- Distributes air inside a grinding unit: a fill valve and a vent valve for each of a cylinder's two chambers, with a pressure sensor per chamber.
- Datum: centre of the supply hole in the roof above; y points to the rear.
- Roof: supply at (0, 0), exhaust at (0, 13), both 5 mm or less; two M4 screws come down at (±14.5, 6.5).
- Valves, four, hung underneath: 31 long, 15 wide, 19 high, with two 2 mm ports 6 mm apart, the inner one 3.2 mm from the valve's inner end, and two M2.5, 9 mm apart, 2 mm outward of that port.
- Sensors and tube elbows: M5 stems, 4 mm long. The elbows face left and right, the sensors forward.
- Room: 64 mm wide, rear wall at y 21, 33 mm from the roof down to the cylinder, valves included.
- Pressure up to 7 bar; it must not leak into the housing.
- One per unit, 400 a year.

Every passage here is a straight drilling that ends in a part the unit needs anyway, so the block needs no plugs of its own. A 3 mm gallery for each chamber runs in from the front and is shut by its pressure sensor. A short side drilling leads from it to the elbow.

On top, two round hollows, 9.5 mm across and 3 mm deep, lie under the supply and exhaust holes. Each one reaches the ports of two valves, which saves cross drillings. An O-ring of 1.5 mm cord sits round each in a recess 1.15 mm deep.

At 7 bar each ring's 13 mm seat pushes with 0.7 × 133 = 93 N, an easy load for two M4.

The valves stand in two rows 15.5 mm apart. With 19 mm of valve below, 14 mm remain for the block, and it takes 12. It is 39.5 mm square, milled from 6061-T6 bar, drilled from five sides and anodised clear.

The part in OpenSCAD (millimetres):

```openscad
// Manifold. Heights are from the valves' face, z up. The roof's supply hole, the brief's datum, lies at (0, 11) here, 2.5 behind the middle of its hollow.

$fn = 96;
eps = 0.01;

SIDES = [-1, 1];
TAP_DRILL = [[2.5, 2.05], [4, 3.3], [5, 4.2]];
CYLINDER_E = 39.5;
MANIFOLD_W = CYLINDER_E;
MANIFOLD_Y0 = -8;
MANIFOLD_Y1 = 31.5;
MANIFOLD_H = 12;
GALLERY_Z = 5;
OUTLET_Y = 1;
FILL_Y = 8.5;
VENT_Y = 24;
MANIFOLD_SCREWS = [for (s = SIDES) [s * 14.5, 17.5]];
MANIFOLD_THREAD = 8.6;
MANIFOLD_DRILL = 9.7;
PORT_THREAD = 6.2;
PORT_DRILL = 7.5;
GALLERY_D = 3;
PORT_D = 2;
// one hollow under the roof feeds both fill valves, another takes the air of both vent valves
COMMON_D = 9.5;
COMMON_DEPTH = 3;
MANIFOLD_RING_SEAT = 13;
RING_DEPTH = 1.15;
VALVE_THREAD = 5.7;
VALVE_DRILL = 6.5;
// a valve's two ports
COMMON_X = 3.5;
GALLERY_X = 9.5;
VALVE_SCREWS = [for (s = SIDES) [5.5, s * 4.5]];
TUBE_BORE = 2.5;

side = MANIFOLD_W / 2;

// Holes go down from z = 0.
module bore(d, depth) {
    translate([0, 0, -depth])
        cylinder(d = d, h = depth + eps);
}

module tapped(d, thread, drill) {
    bore(d, thread);
    bore(lookup(d, TAP_DRILL), drill);
}

difference() {
    translate([-side, MANIFOLD_Y0, 0])
        cube([MANIFOLD_W, MANIFOLD_Y1 - MANIFOLD_Y0, MANIFOLD_H]);

    // supply, exhaust
    for (y = [FILL_Y, VENT_Y])
        translate([0, y, MANIFOLD_H]) {
            bore(MANIFOLD_RING_SEAT, RING_DEPTH);
            bore(COMMON_D, COMMON_DEPTH);
        }

    for (p = MANIFOLD_SCREWS)
        translate([p.x, p.y, MANIFOLD_H])
            tapped(4, MANIFOLD_THREAD, MANIFOLD_DRILL);

    // valve ports and screws
    for (s = SIDES, row = [FILL_Y, VENT_Y]) {
        translate([s * COMMON_X, row, 0])
            rotate([180, 0, 0])
                bore(PORT_D, MANIFOLD_H - COMMON_DEPTH + eps);
        translate([s * GALLERY_X, row, 0])
            rotate([180, 0, 0])
                bore(PORT_D, GALLERY_Z);
        for (p = VALVE_SCREWS)
            translate([s * p.x, row + p.y, 0])
                rotate([180, 0, 0])
                    tapped(2.5, VALVE_THREAD, VALVE_DRILL);
    }

    // a gallery for each chamber, shut by its pressure sensor
    for (s = SIDES)
        translate([s * GALLERY_X, MANIFOLD_Y0, GALLERY_Z])
            rotate([90, 0, 0]) {
                tapped(5, PORT_THREAD, PORT_DRILL);
                bore(GALLERY_D, VENT_Y + PORT_D / 2 - MANIFOLD_Y0);
            }

    // outlets to the cylinder
    for (s = SIDES)
        translate([s * side, OUTLET_Y, GALLERY_Z])
            rotate([0, s * 90, 0]) {
                tapped(5, PORT_THREAD, PORT_DRILL);
                bore(TUBE_BORE, side - GALLERY_X);
            }
}
```
